This is the lower left side member, seen from the front, of the welded frame of a driverless pallet carrier. Lengths run from the front of the frame, heights from the floor.

- It stands between two end plates, each 5 mm thick, with outer faces 2,160 apart.
- Its outer side is flat. Against it lie two side panels (M6 screws at height 120; 110, 600, 1,065, 1,155, 1,650 and 2,080 along), a rubber skirt (M6 at height 80; every 390 from 120 to 2,070) and two bumper ends (M8 at heights 85 and 135; 50 and 2,135 along).
- Cross members are welded to its inner side at 750, 1,110, 1,230 and 1,710.
- A battery tray passes over it at height 166. A wheel plate stands 73 inside its outer face.
- Load: 9.4 kN down at 1,110, carried at 720 and 1,710.
- Dry indoor use; 40 a year.

The load gives 9.4 kN x 390 x 600 / 990 = 2.2 kN m. A rectangular tube 100 high, 50 wide and 4 thick takes that at about 80 MPa, well inside S235, and fits under the tray and beside the wheel plate. It also gives flat sides for the welds. Sawn to 2,150, it fills the space between the end plates.

A 4 mm wall is too thin for a good M6 or M8 thread, and nobody can reach a nut inside. So the sixteen screws go into blind rivet nuts: holes of 9 for M6 and 11 for M8, drilled in a jig. Each hole is countersunk by 1 mm all round, which lets the nut's head lie flush and the panel, skirt and bumper lie flat. The tube is painted after the frame is welded. The holes have no room for paint, so they stay plugged during painting, and the nuts are set afterwards.

CAD program (CadQuery, mm):

```python
"""Left sill.

y runs from the front of the frame to the rear. x = 0 and z = 0 are the tube's middle, 110 above the floor; its outer side looks toward -x.
"""

import cadquery as cq

LENGTH = 2160
TUBE, TUBE_TALL, TUBE_WALL = 50, 100, 4
BULKHEAD_T = 5
FRAME_LOW = 60
SILL_Z = FRAME_LOW + TUBE_TALL / 2
PANEL_SCREW_Y = {"front": (110, 600, 1065), "rear": (1155, 1650, 2080)}
PANEL_SCREW_Z = 120
SKIRT_SCREW_Z = 80
SKIRT_SCREW_Y = [120 + 390 * k for k in range(6)]
BUMPER = {"front": (192, 58, 120, 70), "rear": (135, 15, 85, 45)}
WING_SCREW_Z = (85, 135)
WING_SCREW_IN = 20
RIVET_NUTS, RIVET_SINK = {6: (9, 13.5, 6.5), 8: (11, 15.5, 8)}, 1  # countersunk: hole, length once set, thread


def hollow(wide, high, wall, length):
    """A cold-formed tube, from the rear bulkhead toward -y."""
    rear = cq.Workplane("XZ", origin=(0, LENGTH - BULKHEAD_T, 0))
    outside = rear.rect(wide, high).extrude(length).edges("|Y").fillet(2 * wall)
    inside = rear.rect(wide - 2 * wall, high - 2 * wall).extrude(length).edges("|Y").fillet(wall)
    return outside.cut(inside)


def wing_screw_y(end):
    return BUMPER[end][3] - WING_SCREW_IN


def nut_holes(body, size, points):
    """Cuts the rivet nuts' holes at points (height above the floor, y) on the outer side."""
    hole = RIVET_NUTS[size][0]
    outer_side = cq.Workplane("ZY", origin=(-TUBE / 2, 0, -SILL_Z))
    return body.copyWorkplane(outer_side).pushPoints(points).cskHole(hole, hole + 2 * RIVET_SINK, 90, depth=TUBE_WALL + 1)


panel_screws = [(PANEL_SCREW_Z, y) for y in PANEL_SCREW_Y["front"] + PANEL_SCREW_Y["rear"]]
skirt_screws = [(SKIRT_SCREW_Z, y) for y in SKIRT_SCREW_Y]
wing_screws = [(z, y) for y in (wing_screw_y("front"), LENGTH - wing_screw_y("rear")) for z in WING_SCREW_Z]

tube = hollow(TUBE, TUBE_TALL, TUBE_WALL, LENGTH - 2 * BULKHEAD_T)
tube = nut_holes(tube, 6, panel_screws + skirt_screws)
tube = nut_holes(tube, 8, wing_screws)

result = tube
```
